- Housing for a radio that hangs under a drone's hull. 200 a year.
- Datum: middle of the pod's place on the hull's flat underside; z up.
- Hull plate: 3.4 mm holes at (±41,±18) for M3 screws from above, and a grommet in the middle for the radio's leads.
- Radio: 40 × 56 × 90 high, 190 g, 10 W of heat. M3 threads in its base at (±12,±12). Two side lugs, with ends 64.4 apart and M3 threads, at y 14, 9 above its base.
- Its leads plug in on top and need at least 30 mm to bend.
- Room: a cross bar 60 ahead of the middle, frame rails 89 to either side.
- Rain, sun, grass and stones on landing; 3 g knocks.

The radio needs shade, air and a firm hold. ASA stands sun and rain, and a deep, thin box with an open top is a natural moulding: the core draws straight out.

The pod is 132 mm deep, which leaves 39 mm over the radio for its leads. It tapers from 76 × 100 mm at the hull to 68 × 84 at the foot, so even the steepest walls have 1.7° of draft. Walls are 2 mm, the floor 3, and the upright corners are rounded generously. The inside edge round the floor has a 1 mm radius: if it were sharp, a knock could start a crack there.

Four short ears at the top take M3 brass inserts, so the pod can be removed often without wearing the plastic. They stay within the draw, with 1° of draft.

The radio stands on the floor on four screws. Two more go through the side walls into its lugs and stop it rocking. Their holes are drilled after moulding, which spares the tool two slides. Four slots in the floor let air in and water out.

The warm air leaves by a notch in the rim of the rear wall (+y), 34 mm wide and 13 deep. Without it the air would have no way out: the slots lie at the foot and the hull closes the top, so the radio's 10 W would build up inside. The notch opens 441 mm², as much as the four slots' 440. It is open toward the hull and its sides have 1° of draft, so it needs no slide, and the hull shelters it from rain. Its lower corners have a 3 mm radius, so that no crack starts there. The radio's temperature must still be measured at full power in still air.

CAD program (FreeCAD, mm):

```python
"""Belly pod."""

import math
import FreeCAD as App
import Part
from FreeCAD import Vector

X = Vector(1, 0, 0)
Z = Vector(0, 0, 1)
SIDES = (1, -1)
CLEAR = {3: 3.4, 4: 4.5, 5: 5.5}
INSERT_D = {3: 4, 4: 5}
DRAFT = 1
PLATE = 3
BELLY_TOP = (76, 100)
BELLY_FOOT = (68, 84)
BELLY_H = 132
BELLY_WALL = 2
BELLY_EAR = (7.6, 6)
BELLY_VENTS = [*[(0, s * 34, 24, 4) for s in SIDES], *[(s * 26, 0, 4, 32) for s in SIDES]]  # x, y, width, length
BELLY_SIDE_SCREW = (14, -120)
BELLY_OUTLET = (34, 13)  # a notch in the rear wall's rim: width, depth
BELLY_SCREWS = [(x, y) for x in (-41, 41) for y in (-18, 18)]
RADIO_SCREWS = [(x, y) for x in (-12, 12) for y in (-12, 12)]


def rounded_wire(corners, radii):
    ends, edges = [], []
    for k, (p, r) in enumerate(zip(corners, radii)):
        a, b = (corners[k - 1] - p).normalize(), (corners[(k + 1) % len(corners)] - p).normalize()
        half = math.acos(max(-1, min(1, a.dot(b)))) / 2
        ends.append((p + a * (r / math.tan(half)), p + (a + b).normalize() * (r / math.sin(half) - r), p + b * (r / math.tan(half))) if r else (p, p, p))
    for k, (start, middle, end) in enumerate(ends):
        edges.append(Part.makeLine(ends[k - 1][2], start))
        if radii[k]:
            edges.append(Part.Arc(start, middle, end).toShape())
    return Part.Wire(edges)


def holes(mouths, way, d, depth):
    return [Part.makeCylinder(d / 2, depth, Vector(*p), way) for p in mouths]


def window(x, y, w, l, z, r):
    corners = [Vector(x + s * w / 2, y + t * l / 2, z) for s, t in ((1, 1), (-1, 1), (-1, -1), (1, -1))]
    return rounded_wire(corners, [r] * 4)


def slot(x, y, length, r, z):
    """A slot's wire; length is between the centres of its ends."""
    a, b = x - length / 2, x + length / 2
    return Part.Wire([
        Part.makeLine(Vector(a, y - r, z), Vector(b, y - r, z)),
        Part.Arc(Vector(b, y - r, z), Vector(b + r, y, z), Vector(b, y + r, z)).toShape(),
        Part.makeLine(Vector(b, y + r, z), Vector(a, y + r, z)),
        Part.Arc(Vector(a, y + r, z), Vector(a - r, y, z), Vector(a, y - r, z)).toShape(),
    ])


def belly_form(wall, floor, r):
    """The tapered body, its bottom edges rounded by r."""
    bottom = floor - BELLY_H
    form = Part.makeLoft([window(0, 0, w - 2 * wall, l - 2 * wall, z, 20 - wall) for (w, l), z in ((BELLY_TOP, 0), (BELLY_FOOT, bottom))], True, True)
    return form.makeFillet(r, [e for e in form.Edges if abs(e.CenterOfMass.z - bottom) < 0.01])


def make_belly_moulding():
    """The radio's housing; origin on the hull's underside."""
    width, height = BELLY_EAR
    pod = belly_form(0, 0, 3)
    ears = []
    for x, y in BELLY_SCREWS:
        middle = x - math.copysign(width / 2, x)
        foot = width / 2 - height * math.tan(math.radians(DRAFT))
        ears.append(Part.makeLoft([slot(middle, y, width, width / 2, 0), slot(middle, y, width, foot, -height)], True, True))
    pod = pod.multiFuse(ears).removeSplitter()
    pod = pod.cut(belly_form(BELLY_WALL, PLATE, 1))  # no sharp inside edge round the floor

    cuts = holes([(x, y, 0) for x, y in BELLY_SCREWS], -Z, INSERT_D[3], height)
    cuts += holes([(x, y, -BELLY_H) for x, y in RADIO_SCREWS], Z, CLEAR[3], PLATE)
    for vent in BELLY_VENTS:
        cuts.append(Part.Face(window(*vent, -BELLY_H, 1.5)).extrude(Z * PLATE))
    gap, deep = BELLY_OUTLET  # warm air leaves here, under the hull
    rim = gap / 2 + deep * math.tan(math.radians(DRAFT))
    notch = rounded_wire([Vector(rim, 0, 0), Vector(gap / 2, 0, -deep), Vector(-gap / 2, 0, -deep), Vector(-rim, 0, 0)], [0, 3, 3, 0])
    cuts.append(Part.Face(notch).extrude(Vector(0, BELLY_TOP[1], 0)))
    return pod.cut(cuts)


pod = make_belly_moulding()
pod = pod.cut(holes([(-BELLY_TOP[0], *BELLY_SIDE_SCREW)], X, CLEAR[3], 2 * BELLY_TOP[0]))

result = pod.removeSplitter()
Part.show(result)
```
